- Datum: the flat seat face on the oil box's end wall; the plug's axis is level.
- Job: closes the oil drain of a vacuum pump. The user opens it at each oil change, with fingers and no tool.
- Box: G3/8 thread, 9 mm deep from the seat face. Round its mouth lies an O-ring of 17 × 2 mm in a seat Ø22 mm and 1.6 mm deep.
- Room: the seat face is a flat of Ø26 mm at the bottom of a niche 38 mm wide and 11.5 mm deep, open below.
- 3,000 a year.
- Inside: mineral pump oil, warm, at up to 0.5 bar gauge. On the Ø22 mm seat that is 0.05 × 380 = 19 N.
- Tightening by hand: about 0.6 N m, an estimate.

With only 19 N on it and no tool allowed, the plug can be plastic: PA6-GF30, injection moulded with its thread. The material withstands warm mineral oil.

A flange of 25 mm fits the 26 mm flat and reaches 1.5 mm past the O-ring's seat all round. It lands on metal, so the 2 mm cord is always squeezed to 1.6 mm, or 20%, and a strong hand cannot crush it.

The grip is a rib across the flange, 11.5 mm high and 22.5 mm long at its foot. At 0.6 N m, finger and thumb, taken as pressing 15 mm apart, need about 0.6 / 0.015 = 40 N. Flange and rib together are 15 mm high, so the rib stands 3.5 mm out of the niche and can be found by touch.

The threaded shank is 9 mm long and hollow from its inner end. That leaves a wall of about 3.6 mm, close to the flange's 3.5 mm, so the thread does not sink as it cools. The thread's end is chamfered to find the hole.

The model, in FreeCAD:

```python
"""Drain plug, drawn upright: z = 0 is the seat face, and Z, level in the pump, points out of the oil box."""

import FreeCAD as App
import Part
from FreeCAD import Vector

G3_8 = (16.66, 1.337, 15.25)
DRAIN_THREAD_L = 9
PLUG_T = 3.5
DRAIN_D = 25
RIB_H = 11.5


def turned(profile):
    """Revolves corners (diameter, z) about Z."""
    points = [Vector(d / 2, 0, z) for d, z in profile]
    section = Part.Face(Part.makePolygon(points + points[:1]))
    return section.revolve(Vector(0, 0, 0), Vector(0, 0, 1), 360)


def rounded_rectangle(width, height, radius, z):
    """Wire of a centred rectangle with rounded corners at height z."""
    x, y = width / 2, height / 2
    cx, cy = x - radius, y - radius
    up = Vector(0, 0, 1)
    return Part.Wire([
        Part.makeLine(Vector(x, -cy, z), Vector(x, cy, z)),
        Part.makeCircle(radius, Vector(cx, cy, z), up, 0, 90),
        Part.makeLine(Vector(cx, y, z), Vector(-cx, y, z)),
        Part.makeCircle(radius, Vector(-cx, cy, z), up, 90, 180),
        Part.makeLine(Vector(-x, cy, z), Vector(-x, -cy, z)),
        Part.makeCircle(radius, Vector(-cx, -cy, z), up, 180, 270),
        Part.makeLine(Vector(-cx, -y, z), Vector(cx, -y, z)),
        Part.makeCircle(radius, Vector(cx, -cy, z), up, 270, 360),
    ])


thread = G3_8
length = DRAIN_THREAD_L
flange_d = DRAIN_D

d = thread[0]
plug = turned([(0, 0), (d - 7.4, 0), (d - 7, -length), (d - 2, -length), (d, 1 - length), (d, 0), (flange_d, 0), (flange_d - 0.2, PLUG_T - 0.8), (flange_d - 1.8, PLUG_T), (0, PLUG_T)])
rib = Part.makeLoft([
    rounded_rectangle(flange_d - 2.5, 4.4, 1.5, PLUG_T),
    rounded_rectangle(flange_d - 7, 3, 1.2, PLUG_T + RIB_H),
], True)

result = plug.fuse(rib).removeSplitter()
Part.show(result)
```
